The clamp of a plane has a cam lever that swings under a steel bridge. This piece is the cam's pivot and keeps the cam on the bridge when the clamp is off the plane. Datum: the bridge's underside, heights positive upward.

- The bridge has a 3.5 mm hole. Its upper seat is at +3.5 mm, in a dish 5.2 mm across at its floor.
- The cam has a 4.95 mm bore. A recess under it, 7.0 mm across, has its ceiling at −2.1 mm.
- The blade's top lies at −4.5 mm, and rises to −3.8 mm relative to the bridge when the cam is open. The pivot must not touch it.
- The cam swings 78° and must turn freely. Its clamping force goes straight from bridge to blade, not through the pivot.
- A thumb pushes the cam sideways with up to 60 N.
- Supply 20,000 a year.

Only the thumb's 60 N crosses this pivot, so soft C10C is strong enough: the shear in the 3.5 mm tenon is 60/9.6 = 6 MPa. Soft steel is also what peening needs. The piece is cold headed from wire.

A 4.8 mm shank gives the cam 0.15 mm of play in its bore. Its shoulder seats against the bridge, so closing the tenon above cannot pinch the cam. The shank is 2.35 mm long, which leaves the cam 0.25 mm of float.

The lower head is flat, 6.6 mm across and 1 mm thick, and sits inside the cam's recess. It ends at −3.35 mm, 0.45 mm above the blade with the cam open. The tenon is peened into a dome 4.8 mm across and 1.6 mm high, which fits the dish's floor.

CAD program (CadQuery, mm):

```python
"""Cam rivet."""

import math

import cadquery as cq

BRIDGE_UNDER = 6.5
RIVET_SEAT = 10
CAM_RECESS = 4.4
CAM_FLOAT = 0.25
RIVET_D = 4.8
RIVET_TENON_D = 3.5
RIVET_HEAD_D = 6.6
RIVET_HEAD_H = 1


def rivet(body_d, body_l, tenon_d, grip, head_d, head_h):
    """A shouldered rivet as set: its body below z = 0, its tenon through the grip, and the peened head."""
    dome_r = ((head_d / 2) ** 2 + head_h**2) / (2 * head_h)
    half_angle = math.atan2(head_h, head_d / 2)
    dome_mid = (dome_r * math.sin(half_angle), grip + head_h - dome_r * (1 - math.cos(half_angle)))
    return (
        cq.Workplane("XZ")
        .moveTo(0, -body_l)
        .lineTo(body_d / 2 - 0.3, -body_l)
        .lineTo(body_d / 2, 0.3 - body_l)
        .lineTo(body_d / 2, 0)
        .lineTo(tenon_d / 2, 0)
        .lineTo(tenon_d / 2, grip)
        .lineTo(head_d / 2, grip)
        .threePointArc(dome_mid, (0, grip + head_h))
        .close()
        .revolve(360, (0, 0), (0, 1))
    )


shank = BRIDGE_UNDER - CAM_RECESS + CAM_FLOAT
grip = RIVET_SEAT - BRIDGE_UNDER
head_h = 1.6

head = cq.Workplane("XY", origin=(0, 0, -shank)).circle(RIVET_HEAD_D / 2).extrude(-RIVET_HEAD_H)

result = rivet(RIVET_D, shank + 0.5, RIVET_TENON_D, grip, RIVET_D, head_h).union(head)
```
